This is the weak link of a capacitor terminal: it carries the current for years, and must tear when a failing cell's lid lifts the terminal. Datum: the underside of a fixed insulating beam, on the terminal's axis; heights are upward.

- The beam is 4 mm thick, with a 5 mm hole. It holds the part down against the pull.
- The terminal's blind bore is 3.1 mm in diameter, opens at 6.5 mm and ends at 28.5 mm. The part is soldered into it.
- Below the beam, a foil conductor is soldered on.
- Tear at about 520 N. The terminal then stays about 3 mm higher.
- Carry 20 A, for long periods 27 A, in oil.
- Survive a twist of 0.07 N m.
- 36,000 a year.

It must conduct, solder well and tear at a known load, so I choose copper, tinned. The pin is headed from 3 mm wire. Its head, 7 mm across and 1.2 mm thick, takes 6.5 mm of wire, about 2.2 diameters, which one blow can upset. It bears on the beam round the hole with 28 MPa.

The neck is turned afterwards, because it sets the load: 1.6 mm gives 2.0 mm², and 2.0 x 260 MPa = 520 N. It yields in torsion at about 0.10 N m. At 1.5 mm long it loses only 5 mW at 20 A. It lies inside the beam's hole, below the terminal, where no solder joint stiffens it.

The shank is 26.5 mm long, so 20 mm of it sits in the bore. As the neck tears, the solder sees only 520 / (π x 3 x 20) = 2.8 MPa. The tearing load is still to be tested on finished cells.

The model, in OpenSCAD:

```openscad
// Break pin. On its stud's axis; the bridge holds its head down, and its neck tears when the lid bulges.

$fn = 96;

CELL_H = 203;
CAN_T = 0.6;
PANEL_DEPTH = 3;
PANEL_Z = CELL_H - PANEL_DEPTH;
BUSHING_H = 17.5;
COLLAR_H = 7.5;
SEAL_T = 1.6;
HEX_H = 4;
HEX_SUNK = 1.5;
RIVET_H = 1;
RIVET_WASHER_T = 1;
SEAT_Z = SEAL_T + BUSHING_H + HEX_H - HEX_SUNK;  // the lugs' seat, above the lid
INSULATOR_T = 1;
PIN_D = 3;
PIN_POINT = 0.3;
PIN_HEAD_D = 7;
PIN_HEAD_H = 1.2;
PIN_LAP = 20;  // soldered in the stud with its head on the bridge, which takes up all tolerances; 2.8 MPa as the neck tears
BREAK_D = 1.6;
BREAK_L = 1.5;
BREAK_Z = 2.5;
BRIDGE_H = 15;
UNDER_LID = PANEL_Z - CAN_T;
INSULATOR_Z = UNDER_LID - INSULATOR_T;
BRIDGE_Z = INSULATOR_Z - BRIDGE_H;
GRIP = SEAT_Z + CAN_T + COLLAR_H + RIVET_WASHER_T;  // from the seat to the rivet head
RIVET_Z = PANEL_Z + SEAT_Z - GRIP;
PIN_L = RIVET_Z - RIVET_H - BRIDGE_Z + PIN_LAP;

module pin() {
    rotate_extrude()
        polygon([
            // head
            [0, -PIN_HEAD_H],
            [PIN_HEAD_D / 2, -PIN_HEAD_H],
            [PIN_HEAD_D / 2, 0],
            [PIN_D / 2, 0],
            // neck
            [PIN_D / 2, BREAK_Z],
            [BREAK_D / 2, BREAK_Z],
            [BREAK_D / 2, BREAK_Z + BREAK_L],
            [PIN_D / 2, BREAK_Z + BREAK_L],
            // point
            [PIN_D / 2, PIN_L - PIN_POINT],
            [PIN_D / 2 - PIN_POINT, PIN_L],
            [0, PIN_L]
        ]);
}

pin();
```
